We need a skin for the left half of a humanoid's waist, 40 a year, to hide a roll drive that is 88 mm across its mounting ring. With x forward from the waist's upright axis, y left and z up from the hip axis, the drive lies fore and aft at z = 190 from x = -56 to 24, and the two M3 threads for the skin face left at x = 0: one at y = 44, z = 190, the other at y = 26, z = 141. The skin turns with the waist over pelvis covers that end at z = 133, and the torso, rolling 20° to either side, leaves it 55 mm sideways, 65 behind, 72 in front and nothing above z = 203; a mirror-image skin meets it at y = 0.

The room between the drive and the rolling torso decides the shape. The cover is a squarish half-oval, 51 mm to the side, 62 behind and 68 in front. It starts at z = 135, 2 mm above the pelvis covers that it turns over, and ends at z = 200.

At 40 a year it's printed in resin, 2.4 mm thick, and painted. Two hollow posts take M3 screws from the side, each on a 3 mm floor. At the upper one only 7 mm lie between the thread's face and the outside: 3 for the floor leaves 4, enough to sink the 3 mm screw head. The lower post reaches in to y = 26.

Placing the screws one above the other at x = 0 lets both be driven from one side. The edge stops 0.25 mm from the middle to leave a seam. Four upright lines, 0.8 mm deep, are decoration.

The model, in CadQuery:

```python
"""Left waist cover."""

import math
import cadquery as cq

WAIST_YAW_Z = 134
WAIST_ROLL_Z = 190
CLEARANCE = 3.4  # ISO 273 medium
COUNTERBORE = 6.5
FAR = 400
WAIST_D = 84
WALL = 2.4
SEAM = 0.25
POST_D, POST_FLOOR = 10, 3
WAIST_ROWS = ((130, -61, 64, 49, 2.8, 4, 0), (150, -62, 65, 50, 2.8, 4.4, 0), (176, -62, 68, 51, 2.8, 4.4, 0), (212, -62, 68, 51, 2.8, 4.4, 0))
WAIST_SEATS = [(0, WAIST_D / 2 + 2, WAIST_ROLL_Z), (0, 26, WAIST_YAW_Z + 7)]


def section(z, back, front, half, full_front, full_back, mid):
    """The outline across a link: two superellipses that meet on the widest line."""
    edges, fine_steps, spans = [], 200, 10
    for reach, power in ((front - mid, full_front), (back - mid, full_back)):
        turns = [k * math.pi / fine_steps for k in range(fine_steps + 1)]
        fine = [(mid + reach * round(math.sin(t), 12) ** (2 / power), half * math.copysign(abs(math.cos(t)) ** (2 / power), math.cos(t))) for t in turns]
        run = [0]
        for a, b in zip(fine, fine[1:]):
            run.append(run[-1] + math.dist(a, b))
        between = []
        for k in range(1, spans):
            s = run[-1] * k / spans
            i = sum(r <= s for r in run) - 1
            between.append([p + (q - p) * (s - run[i]) / (run[i + 1] - run[i]) for p, q in zip(fine[i], fine[i + 1])])
        ways = [cq.Vector(way * math.copysign(run[-1] / spans, reach), 0, 0) for way in (1, -1)]
        points = [cq.Vector(*p, z) for p in (fine[0], *between, fine[-1])]
        edges.append(cq.Edge.makeSpline(points, tangents=ways, parameters=list(range(spans + 1)), scale=False))
    return cq.Wire.assembleEdges(edges)


def even(rows):
    """Rows at even steps, on curves that pass through the given ones and never overshoot them."""
    steps = [math.hypot(b[0] - a[0], max(abs(v - u) for u, v in zip(a[1:4], b[1:4]))) for a, b in zip(rows, rows[1:])]
    rates = [[(v - u) / h for u, v in zip(a, b)] for a, b, h in zip(rows, rows[1:], steps)]
    slopes = [rates[0], *([2 * p * q / (p + q) if p * q > 0 else 0 for p, q in zip(a, b)] for a, b in zip(rates, rates[1:])), rates[-1]]
    out, count = [], round(2.2 * len(rows))
    for i in range(count):
        s, k = i * sum(steps) / (count - 1), 0
        while k < len(steps) - 1 and s > steps[k]:
            s, k = s - steps[k], k + 1
        t, h = s / steps[k], steps[k]
        out.append([(1 + 2 * t) * (1 - t) ** 2 * a + t * (1 - t) ** 2 * h * p + t * t * (3 - 2 * t) * b + t * t * (t - 1) * h * q
                    for a, b, p, q in zip(rows[k], rows[k + 1], slopes[k], slopes[k + 1])])
    return out


def sunk_rows(rows, depth):
    """The rows of the surface that lies depth under the skin (above it, if negative)."""
    rows, out = even(rows), []
    for k, row in enumerate(rows):
        a, b = rows[max(k - 1, 0)], rows[min(k + 1, len(rows) - 1)]
        flares = [way * (b[i] - a[i]) / (b[0] - a[0]) for i, way in ((1, -1), (2, 1), (3, 1))]
        least = min(flares, key=abs) if min(flares) * max(flares) > 0 else 0
        rise = depth * ({0: 1, len(rows) - 1: -1}.get(k) or least / math.hypot(1, least))
        back, front, side = (depth * math.hypot(1, flare) - flare * rise for flare in flares)
        out.append((row[0] + rise, row[1] + back, row[2] - front, row[3] - side, *row[4:]))
    return [out[0], *(row for row in out[1:-1] if out[0][0] + 0.3 < row[0] < out[-1][0] - 0.3), out[-1]]


def body(rows, depth=0.0):
    """A smooth solid through the rows."""
    return cq.Workplane(obj=cq.Solid.makeLoft([section(*row) for row in sunk_rows(rows, depth)]))


def rod(at, d, length):
    """A cylinder that runs outward, along y, from a place."""
    return cq.Workplane("XZ", origin=at).circle(d / 2).extrude(-length)


def make_left_waist_cover():
    half = cq.Workplane("XY").box(2 * FAR, FAR - SEAM, 200 - (WAIST_YAW_Z + 1), centered=False).translate((-FAR, SEAM, WAIST_YAW_Z + 1))
    shell = body(WAIST_ROWS).cut(body(WAIST_ROWS, WALL)).intersect(half)

    # Hollow pillars: the screw goes in from outside and bears on their floor.
    middle = body(WAIST_ROWS, WALL / 2)
    for x, y, z in WAIST_SEATS:
        shell = shell.union(rod((x, y, z), POST_D, FAR).intersect(middle))
        shell = shell.cut(rod((x, y, z), CLEARANCE, POST_FLOOR))
        shell = shell.cut(rod((x, y + POST_FLOOR, z), COUNTERBORE, FAR))

    groove_floor = body(WAIST_ROWS, 0.8)
    for x in (-34, -16, 18, 42):  # upright panel lines
        line = cq.Workplane("XY").box(1.5, 60, 36, centered=False).translate((x, 10, WAIST_YAW_Z))
        shell = shell.cut(line.cut(groove_floor))
    return shell


result = make_left_waist_cover()
```
